Background: a hospital robot's body has moulded ends, and this part closes the straight side between them. It comes off for service.

Requirements, with z from the floor and y from the wheel axle to the rear:
- It fills the side from y −195 to y 174.
- It continues the section of the moulded ends: upright from z 63 to z 248, then rolling in at a 40 mm radius. Below, it ends at z 39. Above, it turns at a 6 mm radius into a level rim at z 278.
- The rim covers a foam tape, 8 mm wide and 4.8 mm high when free, whose inner edge lies 34 mm inside the outer face. The tape stands on a plate at z 273.
- Four T-studs at y ±157 drop into keyholes in the frame and hold it in; two brackets at y ±112 take the screws that locate it and draw it down. All are welded to its inside.
- Beds and knees knock against it. It is wiped daily with disinfectant.
- The same piece should serve left and right; 1,200 a year.

Since the section is the same from end to end, a sheet can make it without a mould. I use DC01 steel, 1.5 mm thick, laser-cut flat, rolled for the two 40 mm curves and bent at the rim. It is soft enough for the 6 mm outside radius and takes the same paint as its neighbours.

The upper curve turns through 42° before the rim's bend takes over. The lower one stops at z 39. Both curves stiffen the long edges, so the flat middle needs no ribs.

The rim reaches 35 mm in from the outer face, 1 mm past the foam tape, and presses on it from above.

The piece is 369 mm long and symmetrical end for end, so turned round it fits the other side, until its studs and brackets are welded on. It is too large for tumbling, so its cut edges are brushed to a 0.3 mm break before forming. Resistance to dents is to be tested.

The model, in OpenSCAD:

```openscad
// Side cover. The skin's own section in sheet steel; x = 0 on its outer face, y = 0 at the middle of its length, which is the brief's y -10.5.

$fn = 360;

SKIRT_Z = 39;
BODY_TOP = 278;
ROLL_R = 40;  // the skin rolls in below and above its upright wall
ROLL_LOW = 63;
ROLL_HIGH = 248;
SHOULDER = 42;  // degrees of the upper roll
RIM_R = 6;
RIM_W = 35;
FRONT_SEAM = 195;
REAR_SEAM = 174;
MID_L = FRONT_SEAM + REAR_SEAM;
COVER_T = 1.5;
EDGE_BREAK = 0.3;  // on the cut edges that a hand meets, where a piece is too large to tumble: plate is chamfered, sheet is brushed before it is bent

eps = 0.05;
margin = 1;  // of the edge-breaking tools past the hem and the rim

sine = sin(SHOULDER);
cosine = cos(SHOULDER);
flat = (BODY_TOP - ROLL_HIGH - ROLL_R * sine - RIM_R * (1 - sine)) / cosine;
hem = -asin((ROLL_LOW - SKIRT_Z) / ROLL_R);
rim = [-ROLL_R + (ROLL_R - RIM_R) * cosine - flat * sine, BODY_TOP - RIM_R];

function arc(centre, r, start, end) =
    let (n = ceil((end - start) / 360 * $fn))
    [for (i = [0:n]) let (a = start + (end - start) * i / n) centre + r * [cos(a), sin(a)]];

function reverse(points) = [for (i = [len(points) - 1:-1:0]) points[i]];

// The section's line at depth t in the sheet, from hem to rim, shortened by trim at both ends
function skin(t, trim = 0) = concat(
    arc([-ROLL_R, ROLL_LOW], ROLL_R - t, hem + trim / (ROLL_R - t) * 180 / PI, 0),
    arc([-ROLL_R, ROLL_HIGH], ROLL_R - t, 0, SHOULDER),
    arc(rim, RIM_R - t, SHOULDER, 90),
    [[-RIM_W + trim, BODY_TOP - t]]
);

// The sheet's section, with the edges broken along the hem and the rim
module section() {
    outer = skin(EDGE_BREAK);
    inner = skin(COVER_T - EDGE_BREAK);
    polygon(concat(
        skin(0, EDGE_BREAK),
        [outer[len(outer) - 1], inner[len(inner) - 1]],
        reverse(skin(COVER_T, EDGE_BREAK)),
        [inner[0], outer[0]]
    ));
}

// All that lies behind the skin's line at depth t
module behind(t) {
    polygon(concat([[-RIM_W - margin, SKIRT_Z - margin]], skin(t, -margin)));
}

// Breaks the outer edges at both ends of the length
module outer_envelope() {
    hull() {
        linear_extrude(MID_L - 2 * (EDGE_BREAK + eps), center = true) behind(-eps);
        linear_extrude(MID_L + 2 * eps, center = true) behind(EDGE_BREAK + eps);
    }
}

// Breaks the inner edge at one end of the length
module inner_flare() {
    hull() {
        translate([0, 0, MID_L / 2 - EDGE_BREAK - eps])
            linear_extrude(eps) behind(COVER_T + eps);
        translate([0, 0, MID_L / 2 + eps])
            linear_extrude(eps) behind(COVER_T - EDGE_BREAK - eps);
    }
}

module cover() {
    rotate([90, 0, 0])
        difference() {
            intersection() {
                linear_extrude(MID_L, center = true) section();
                outer_envelope();
            }
            inner_flare();
            mirror([0, 0, 1]) inner_flare();
        }
}

cover();
```
